1.4 million of these a year, 14 to a test socket: each must take a component lead of 0.5 to 1.0 mm without force, then grip it with at least 0.25 N, for 10,000 closings.

Sizes in mm; x 0 is the face of the rib that backs the fixed side, z 0 the board. The opposite rib's face is at x −1.49. Both faces are at z 10.6, and slope away 25° up to z 11.2. The window between them is 4 wide. The part stands in a pocket with its floor at z 0.8, 1.31×3.5, walls leaning out 10°.

A slide's teeth push the moving side from behind to x −1.49 at z 5, touching it beyond 1.1 either side of the middle. The neighbour's teeth cross the fixed side's plane in the same lanes, between z 3.8 and 5. The part is inserted through a 1.74×3.8 slot. Its solder hole is 0.8, at (−0.075, 1.5), in a 1.6 board.

Grip and solder joint in one piece, at this number, means a strip part from a progressive die. Phosphor bronze, 0.15 mm thick, springs well and takes tin.

It is a U, 3.5 mm wide, that fits between the ribs and leaves 1.19 mm inside. Shut, the moving finger stays upright to z 6.2, above the teeth, and only then leans in to meet the fixed one at z 10.6. The 5.6 mm above the teeth bends round the lead. I expect about 0.6 N on a 0.5 mm lead, to be tested.

The fixed finger has a 1.6 mm waist from z 3.5 to 5.3, so the neighbour's teeth pass 0.3 mm clear. Shut, the tips flare 20° and 13°. Opening tilts the moving one 6° more, so both then lean nearly alike over the ribs' slopes and a lead meets no edge.

The tail, 0.5 mm wide, is cut from the edge of the bend and needs no extra strip.

The model shows the contact free, as the die forms it. Formed in its shut shape it would fail: the teeth can only push, so it would rest with its tips 0.02 mm apart and take no lead without force. So the moving finger is formed 8.7° further out at the bend: 7.2° to reach its rib when the teeth draw back, and 1.5° more to press on it. The elbow is formed 2.5° further in than it sits, so that shut fingers press on each other. That takes back 0.19 mm of the 0.24 mm that the 1.5° gives at z 10.6, so the open finger still lies on its rib.

Free, the contact is 2.05 mm across at z 5, so it is squeezed by up to 0.31 mm to go through the 1.74 mm slot. The teeth push it further, 0.56 mm, at every closing. The slide must hold the fingers shut while the ribs are fitted over them.

The model, in OpenSCAD:

```openscad
// Contact. A U of strip, drawn free, as the die forms it; its tail runs on from the fixed finger and is cut from the edge of the bend.

$fn = 96;

SOCKET_H = 12;
PITCH = 2.54;
DECK_Z = 3.8;
FLOOR_Z = 0.8;
POCKET_TOP = 2.2;
RIB_T = 1.05;
RIB_DROP = 0.8;
STRIP_T = 0.15;
FINGER_W = 3.5;
GRIP_Z = 10.6;
FIXED_FLARE = 20;
MOVING_FLARE = 13;
STRIP_R = 0.4;
ELBOW_Z = 6.2;  // the moving finger leans in only above the slide
SHUT_GAP = 0.02;
WAIST_W = 1.6;  // the next way's teeth pass either side of the fixed finger
WAIST_PLAY = 0.3;
OPEN_PRELOAD = 1.5;  // the bend is formed so many degrees further out than the moving finger's rib lets it go
SHUT_PRELOAD = 2.5;  // the elbow is formed so many degrees further in than it sits, so that shut fingers press on each other
TAIL_W = 0.5;
TAIL_L = 2.8;
TAIL_GAP = 0.25;
TAIL_SLOT_Z = 3.9;
SLIDE_T = 1.2;
WAY_W = PITCH - RIB_T;
TAIL_Y = (FINGER_W - TAIL_W) / 2;
CREST_Z = SOCKET_H - RIB_DROP;
FINGER_HINGE_Z = FLOOR_Z + STRIP_R + STRIP_T;
FREE_SLOPE = (WAY_W - 2 * STRIP_T - SHUT_GAP) / (GRIP_Z - FINGER_HINGE_Z) + tan(OPEN_PRELOAD);  // the moving finger's, outwards
relief = TAIL_W + 2 * TAIL_GAP;
eps = 0.01;

// Unit normal on the right-hand side of the way from a to b.
function right_normal(a, b) = [b.y - a.y, a.x - b.x] / norm(b - a);

// Strip of even thickness on the right-hand side of a line in x and z, its corners rounded to a radius.
module strip(line, thickness, width, radius) {
    last = len(line) - 1;
    normals = [for (i = [0 : last - 1]) right_normal(line[i], line[i + 1])];

    // points along the rounded line, each with its normal
    bends = [
        for (i = [1 : last - 1])
            let (
                m = normals[i - 1],
                n = normals[i],
                turn = atan2(cross(m, n), m * n),
                side = turn < 0 ? 1 : -1,
                centre = line[i] + side * (m + n) * radius / (1 + m * n),
                start = atan2(m.y, m.x),
                steps = ceil(abs(turn) * $fn / 360)
            )
            for (k = [0 : steps])
                let (a = start + turn * k / steps, u = [cos(a), sin(a)])
                [centre - side * radius * u, u]
    ];
    path = concat([[line[0], normals[0]]], bends, [[line[last], normals[last - 1]]]);
    outer = [for (p = path) p[0]];
    inner = [for (i = [len(path) - 1 : -1 : 0]) path[i][0] + thickness * path[i][1]];

    rotate([90, 0, 0])
        linear_extrude(width, center = true)
            polygon(concat(outer, inner));
}

// A point in x and z, turned outwards about a centre until an upright has this slope.
function turned(point, centre, slope) =
    let (arm = point - centre, way = arm + [-arm.y, arm.x] * slope)
    centre + way / norm(way) * norm(arm);

// Corners of the contact's outer face in x and z, from the fixed tip round to the moving one.
function finger_line() =
    let (
        fixed = [0, GRIP_Z],
        moving = [-2 * STRIP_T - SHUT_GAP, GRIP_Z],
        rise = CREST_Z - GRIP_Z,
        tip = moving + [-tan(MOVING_FLARE), 1] * rise,

        // from the shut shape to the free one: the elbow further in, then the whole finger out
        hinge = [STRIP_T - WAY_W, FINGER_HINGE_Z],
        elbow = [-WAY_W, ELBOW_Z],
        formed = concat([elbow], [for (p = [moving, tip]) turned(p, elbow, -tan(SHUT_PRELOAD))]),
        free = [for (p = formed) turned(p, hinge, FREE_SLOPE)],
        foot = [free[0].x + (free[0].y - FLOOR_Z) * FREE_SLOPE, FLOOR_Z]
    )
    concat([fixed + [tan(FIXED_FLARE), 1] * rise, fixed, [0, FLOOR_Z], foot], free);

module waist() {
    translate([-STRIP_T - eps, 0, DECK_Z + SLIDE_T / 2])
        rotate([90, 0, 90])
            linear_extrude(STRIP_T + 2 * eps)
                for (side = [-1, 1])
                    translate([side * (WAIST_W + FINGER_W) / 2, 0])
                        offset(r = WAIST_PLAY)
                            offset(delta = -WAIST_PLAY)
                                square([FINGER_W, SLIDE_T + 2 * WAIST_PLAY], center = true);
}

// stays just clear of the fixed finger's inner face
module tail_slot() {
    translate([-STRIP_T - PITCH - eps, TAIL_Y - relief / 2, 0])
        cube([PITCH, relief, TAIL_SLOT_Z]);
}

module bend_slot() {
    translate([-PITCH / 2, TAIL_Y - relief / 2, 0])
        cube([PITCH, relief, FINGER_HINGE_Z + TAIL_GAP]);
}

module tail() {
    translate([-STRIP_T, TAIL_Y - TAIL_W / 2, -TAIL_L])
        cube([STRIP_T, TAIL_W, TAIL_L + POCKET_TOP]);
}

union() {
    difference() {
        strip(finger_line(), STRIP_T, FINGER_W, STRIP_R + STRIP_T);
        waist();
        tail_slot();
        bend_slot();
    }
    tail();
}
```
